The carrier of a gearbox's first stage collects the torque of three planets and drives the next stage's sun. Take its front end as z = 0.

It runs in one 6002 ball bearing, bore 15 mm, z = 4 to 13, so that the sun in front can find its own centre. That sun has a 9 mm shank, 18 mm long, which comes in from the front; it is 0.02 mm over size, and knurled next to its collar. From the rear comes the motor's pinion, 5.9 mm across, z = 21 to 31.

The planets sit 12 mm off the axis with their middle at z = 26. They are 19.7 mm across and 8 mm wide, with a 0.5 mm washer at each side, on 5 x 20 mm pins. The fixed ring round them is 42.3 mm inside, and the room ends at z = 38.

Peak torque is 12.1 N m, or 340 N a pin, reversing, at 300 rpm in oil. Pin positions decide how evenly the planets share. Make 1,500 a year.

Even sharing asks for pin holes that are true to the bearing seat, and one solid piece does that better than two plates screwed together. It is turned from quenched and tempered 42CrMo4 bar, and the holes are reamed last, from the ground seat.

The body is 40 mm across and 20 mm long. Three milled windows, 23 mm wide and 9.2 mm long, take a planet with its washers and 0.1 mm of play at each side. Solid cheeks of 5.4 mm remain to hold both ends of every pin. The holes are 0.025 mm under size, so the pins are simply pressed in.

A 9 mm bore runs right through. The sun's shank is pressed into its front, and the pinion turns in its rear. The window floors lie 2 mm from the axis, so they break into this bore and let pinion and planets mesh. The hub has an 18 mm shoulder behind the bearing and a circlip groove in front of it.

CAD program (OpenSCAD, mm):

```openscad
// Input carrier. z runs toward the rear; the front end, the brief's zero, is at z = 1 here.

$fn = 96;
eps = 0.01;

LEAD = 0.5;  // lead-in chamfers
J5 = 0.005;
PIN_PRESS = 0.025;  // the hole of a planet's pin is so much under size
BALL_6002 = [15, 32, 9, 20.4];
HUB_CLIP_GROOVE = 14.3;
HUB_CLIP_SLOT = 1.1;
PLANETS = 3;
IN_ORBIT = 12;
IN_FACE = 8;
IN_PIN = [5, 20];
WASHER_T = 0.5;
END_PLAY = 0.1;
IN_CARRIER_D = 40;
IN_WINDOW_W = 23;
WINDOW_R = 3;
WINDOW_FLOOR = 2;
OUT_SUN_SHANK = 9;
IN_BEARING_AT = 5;
IN_STAGE_AT = 27;
HUB_AT = 1;  // z of the hub's front end
HUB_SHOULDER_D = 18;  // diameter of the shoulder behind the bearing

STAGE_START = IN_STAGE_AT - IN_PIN[1] / 2;
STAGE_END = IN_STAGE_AT + IN_PIN[1] / 2;


module outside() {
    hub_r = (BALL_6002[0] + J5) / 2;  // the sun swells the hub by a further 0.012
    shoulder_at = IN_BEARING_AT + BALL_6002[2];
    carrier_r = IN_CARRIER_D / 2;
    rotate_extrude()
        polygon([
            [0, HUB_AT],
            [hub_r - LEAD, HUB_AT],
            [hub_r, HUB_AT + LEAD],
            [hub_r, shoulder_at],
            [HUB_SHOULDER_D / 2, shoulder_at],
            [HUB_SHOULDER_D / 2, STAGE_START],
            [carrier_r - LEAD, STAGE_START],
            [carrier_r, STAGE_START + LEAD],
            [carrier_r, STAGE_END - LEAD],
            [carrier_r - LEAD, STAGE_END],
            [0, STAGE_END]
        ]);
}

module bore() {
    r = OUT_SUN_SHANK / 2;
    rotate_extrude()
        polygon([
            [0, HUB_AT - eps],
            [r + LEAD, HUB_AT - eps],
            [r + LEAD, HUB_AT],
            [r, HUB_AT + LEAD],
            [r, STAGE_END - LEAD],
            [r + LEAD, STAGE_END],
            [r + LEAD, STAGE_END + eps],
            [0, STAGE_END + eps]
        ]);
}

module groove(floor_d, mouth_d, start, end) {
    rotate_extrude()
        translate([floor_d / 2, start])
            square([(mouth_d + 0.1 - floor_d) / 2, end - start]);
}

function window_length(face) = face + 2 * (WASHER_T + END_PLAY);

// A planet's window in a carrier, open toward +x.
module window(carrier_d, width, middle, face) {
    translate([WINDOW_FLOOR, 0, middle])
        rotate([90, 0, 90])
            linear_extrude(carrier_d / 2)
                offset(r = WINDOW_R)
                    square([width - 2 * WINDOW_R, window_length(face) - 2 * WINDOW_R], center = true);
}


difference() {
    outside();
    bore();
    groove(HUB_CLIP_GROOVE, BALL_6002[0], IN_BEARING_AT - HUB_CLIP_SLOT, IN_BEARING_AT);
    for (i = [0 : PLANETS - 1])
        rotate([0, 0, i * 360 / PLANETS]) {
            translate([IN_ORBIT, 0, IN_STAGE_AT])
                cylinder(d = IN_PIN[0] - PIN_PRESS, h = IN_PIN[1] + 2 * eps, center = true);
            window(IN_CARRIER_D, IN_WINDOW_W, IN_STAGE_AT, IN_FACE);
        }
}
```
